Job: carry the lower pivot of a lid stay on the inside of a sheet-steel tank. 20,000 a year, splashed with water-based cleaner.

Datum: the tank wall's inner face, level with the pivot.

- The pivot's seat faces into the tank, 7.7 mm off the wall. It is truly upright, while the wall leans outward by 0.5 degrees toward the top.
- The wall is 1 mm thick and has two 4.3 mm holes, 17 mm above and 17 mm below the pivot. The outside of the tank is open to tools.
- The pivot rivet has a 3.5 mm tail, spun over on the wall side into a head 5.5 across and 1.2 high. It is set before your part goes on the wall.
- On the seat lies a washer, 10 across and 1 thick. Over it swings an arm 12 mm wide, which passes across the upper wall hole.

The stay pushes along the wall with 5 N.

The spun rivet head needs room between the pivot and the wall, and a flat plate gives none. I choose a hat section: two feet on the wall and a raised top that carries the pivot. The head then has more than 4 mm to spare.

It is 2 mm DC01 strip, 16 mm wide and 50 long, bent in a progressive die and zinc plated. The webs slope at 65 degrees. The top keeps 10.2 mm of flat between its bends, just enough for the 10 mm washer. The feet are bent 0.5 degrees out of parallel with the top, so that they lie flat on the leaning wall while the pivot stays true.

Two closed-end blind rivets of 4 mm go in from outside and seal their own bores. Their bulbs are 5.5 mm long on a foot 2 mm thick, so they end about level with the seat. The arm, one washer higher, clears the upper one by about 1 mm.

CAD program (build123d, mm):

```python
"""Wall bracket. The origin lies on the seat, at the pivot's axis; y points up and z toward the wall, whose inner face is at z = 7.65 there."""

from math import hypot, radians, tan
from build123d import *

T = 1  # sheet of the tank's wall
TANK_L = 398
TANK_H = 220
TAPER = 0.5
STRIP_T = 2
BRACKET_W = 16
BRACKET_R = 7.5
WASHER_T = 1
STAY_X = -189
STAY_Y = 27
STAY_Z = 180
TAIL_D = 3.5
RIVET_PLAY = 0.1
HAT_L, HAT_TOP, HAT_SLOPE, HAT_HOLES = 50, 14, 65, (-17, 17)
BRACKET_HOLE = 4.1


def lean(height, angle=TAPER):
    return height * tan(radians(angle))


def end_wall(side, y, z):
    """The outside of the tank's left (-1) or right (1) wall, z pointing out of it."""
    return Plane((side * (TANK_L / 2 - lean(TANK_H - z)), y, z), x_dir=(0, side, 0), z_dir=(side, 0, -lean(1)))


HAT = end_wall(-1, STAY_Y, STAY_Z).location


def folded(line, width, thickness, end_r):
    with BuildPart() as strip:
        with BuildSketch(Plane.YZ):
            with BuildLine():
                FilletPolyline(*line, radius=1.5 * thickness)
            trace(line_width=thickness)
        extrude(amount=width / 2, both=True)
        fillet(strip.edges().filter_by(GeomType.LINE).filter_by(
            lambda e: abs(e.length - thickness) < 0.01 and any(hypot(e.center().Y - y, e.center().Z - z) < 0.01 for y, z in (line[0], line[-1]))), end_r)
    return strip.part


MID = STRIP_T / 2
HAT_FOOT = STAY_X - WASHER_T - HAT.position.X - T - MID
HAT_SPAN = HAT_TOP / 2 + lean(HAT_FOOT - MID, 90 - HAT_SLOPE)
HAT_LINE = [(y, MID if abs(y) < HAT_SPAN else HAT_FOOT + lean(y)) for y in (-HAT_L / 2, -HAT_SPAN, -HAT_TOP / 2, HAT_TOP / 2, HAT_SPAN, HAT_L / 2)]

with BuildPart() as bracket:
    add(folded(HAT_LINE, BRACKET_W, STRIP_T, BRACKET_R))
    Hole((TAIL_D + RIVET_PLAY) / 2)
    with Locations(*[Location((0, 0, HAT_FOOT), (TAPER, 0, 0)) * Pos(0, y) for y in HAT_HOLES]):
        Hole(BRACKET_HOLE / 2)

result = bracket.part
```
